In a countertop vegetable slicer two of these frames lie one on the other at 15 mm spacing, each stretching a row of thin blades between two anchor bars; they are lifted out by hand for daily washing, and 6,000 are needed a year. From the middle of the underside (X across, Y along the blades), the bars are 105 wide and 15 high with outer faces at Y ±84, the blades' ends reach Y ±88, and two M5 screws per bar, at X ±48 and 10 mm up, pull it outward with 2,000 N each. The frame drops over 8 mm upright pins at (62, 71) and (−62, −71), into a well 148 wide and 216 long that narrows to 120 wide within 25 mm of the middle and, between X ±54, is 240 long to make room for the screws' heads. Two 11.9 mm guide rods stand upright at (±70, 0), 128 mm clear of each other, and a frame is taken out between them.

The screws' pull has to run round the ring from one end to the other. Each end wall is 16 mm thick, and the screws sit only 8 mm from the centre line of the side rails. Across the finger recess, the wall's weakest place, the section modulus is about 360 mm³, which gives 2,000 x 8 / 360 = 44 MPa. A356 as cast bears this, so a gravity die casting needs no heat treatment. The 5 mm rails carry 2,000/75 = 27 MPa of compression. The screws pull 2.5 mm above the rails' mid-height, which adds 2,000 x 2.5 / 188 = 27 MPa of bending, so the rails' upper edges carry about 53 MPa. A356 as cast bears this too.

The window is 107 x 180: 1 mm free beside each bar, and 6 mm behind it for take-up and rinsing.

Ears reach out to the pins. Only the top 4 mm of each hole fits, at 8.3 mm, and the rest is opened to 10, so a tilted frame doesn't jam. The pins stand on a diagonal to keep a frame from going on upside down, but plain rails wouldn't let them: these reach X ±58.5 and overlap the pins by only 0.5 mm, so a turn of 0.4° would let a frame drop between them with the blades' edges down. The two corners without ears are therefore widened to X ±64, from Y ±40 to the end, which puts 6 mm of metal in the way of each pin. To clear that, a frame would have to turn by 5°, and the well stops it at about 3°. The price is a frame 134 wide across an ear, which has to be tilted by about 25° to pass between the rods; with plain corners it would be 128.5 wide and need about 15°. A recess 60 wide and 4 deep under each end gives the fingers a hold.

CAD program (CadQuery, mm):

```python
"""Cartridge frame."""

import math

import cadquery as cq

DRAFT = 1.5  # all castings
EDGE_R = 1.5
CHUTE_L = 108
DOWEL_X = 62
DOWEL_Y = 71
CARTRIDGE_H, CARTRIDGE_X, RAIL_T, END_T, CORNER_R, EAR_R = 15, 53.5, 5, 16, 2.5, 8
FINGER_W, FINGER_DEPTH = 60, 4  # a recess under each end to lift it by
GUARD_X, GUARD_Y = 64, 40  # the corners without ears are widened, to land on the pins if the frame is upside down
DOWEL_HOLE, DOWEL_RELIEF, DOWEL_LAND = 8.3, 10, 4  # only a short land fits the pin, so that a tilted cartridge doesn't jam
BAR_W = 30
SLOT_FLOOR = 5.5
END_GAP = 6  # open behind each bar, for the take-up and for rinsing the blades' ends
TENSION_X = 48
TENSION_CLEAR = 5.3
BLADE_H = 9
BLADE_Z = SLOT_FLOOR + BLADE_H / 2
BAR_Y = CHUTE_L / 2 + BAR_W
CARTRIDGE_Y = BAR_Y + END_GAP
CARTRIDGE_END = CARTRIDGE_Y + END_T
SIDES = (-1, 1)


def outline(corners):
    """A closed outline through corners (u, v, radius)."""
    points = [(u, v) for u, v, r in corners]
    sketch = cq.Sketch().polygon(points + points[:1])
    for u, v, r in corners:
        sketch.reset().vertices(cq.selectors.NearestToPointSelector((u, v, 0))).fillet(r)
    return sketch.reset()


def drafted(sketch, up, down, angle=DRAFT):
    """A cast block: the sketch drawn up and down from the parting at z = BLADE_Z, with draft."""
    parting = cq.Workplane("XY", origin=(0, 0, BLADE_Z))
    upper = parting.placeSketch(sketch).extrude(up, taper=angle)
    lower = parting.placeSketch(sketch).extrude(-down, taper=angle)
    return upper.union(lower)


def box(x0, x1, y0, y1, r):
    return outline([(x0, y0, r), (x1, y0, r), (x1, y1, r), (x0, y1, r)])


def cartridge_casting():
    x, y, ear = CARTRIDGE_X + RAIL_T, CARTRIDGE_END, DOWEL_X + EAR_R
    guard = [(GUARD_X, -y, 4), (GUARD_X, -GUARD_Y, 2), (x, -GUARD_Y, 3)]
    half = guard + [(x, DOWEL_Y - EAR_R, 3), (ear, DOWEL_Y - EAR_R, 6), (ear, y, 6)]
    ring = drafted(outline(half + [(-u, -v, r) for u, v, r in half]), CARTRIDGE_H - BLADE_Z, BLADE_Z)
    recess = (
        cq.Workplane("XY")
        .placeSketch(box(-FINGER_W / 2, FINGER_W / 2, -FINGER_DEPTH, FINGER_DEPTH, 3))
        .extrude(BLADE_Z, taper=DRAFT)
        .faces(">Z")
        .edges()
        .fillet(EDGE_R)
    )
    for t in SIDES:
        ring = ring.cut(recess.translate((0, t * y, 0)))
    window = box(-CARTRIDGE_X, CARTRIDGE_X, -CARTRIDGE_Y, CARTRIDGE_Y, CORNER_R)
    return ring.cut(drafted(window, CARTRIDGE_H, CARTRIDGE_H, angle=-DRAFT))


ring = cartridge_casting()

# dowel holes, relieved from below with a 118 degree drill point
land_z = CARTRIDGE_H - DOWEL_LAND
cone_h = (DOWEL_RELIEF - DOWEL_HOLE) / 2 / math.tan(math.radians(118 / 2))
dowel_hole = (
    cq.Workplane("XZ")
    .polyline(
        [
            (0, -1),
            (DOWEL_RELIEF / 2, -1),
            (DOWEL_RELIEF / 2, land_z),
            (DOWEL_HOLE / 2, land_z + cone_h),
            (DOWEL_HOLE / 2, CARTRIDGE_H + 1),
            (0, CARTRIDGE_H + 1),
        ]
    )
    .close()
    .revolve(360, (0, 0, 0), (0, 1, 0))
)
for s in SIDES:
    ring = ring.cut(dowel_hole.translate((s * DOWEL_X, s * DOWEL_Y, 0)))

# tension screw holes through both ends
tension_holes = (
    cq.Workplane("XZ", origin=(0, 0, BLADE_Z))
    .pushPoints([(s * TENSION_X, 0) for s in SIDES])
    .circle(TENSION_CLEAR / 2)
    .extrude(CARTRIDGE_END + 1, both=True)
)

result = ring.cut(tension_holes)
```
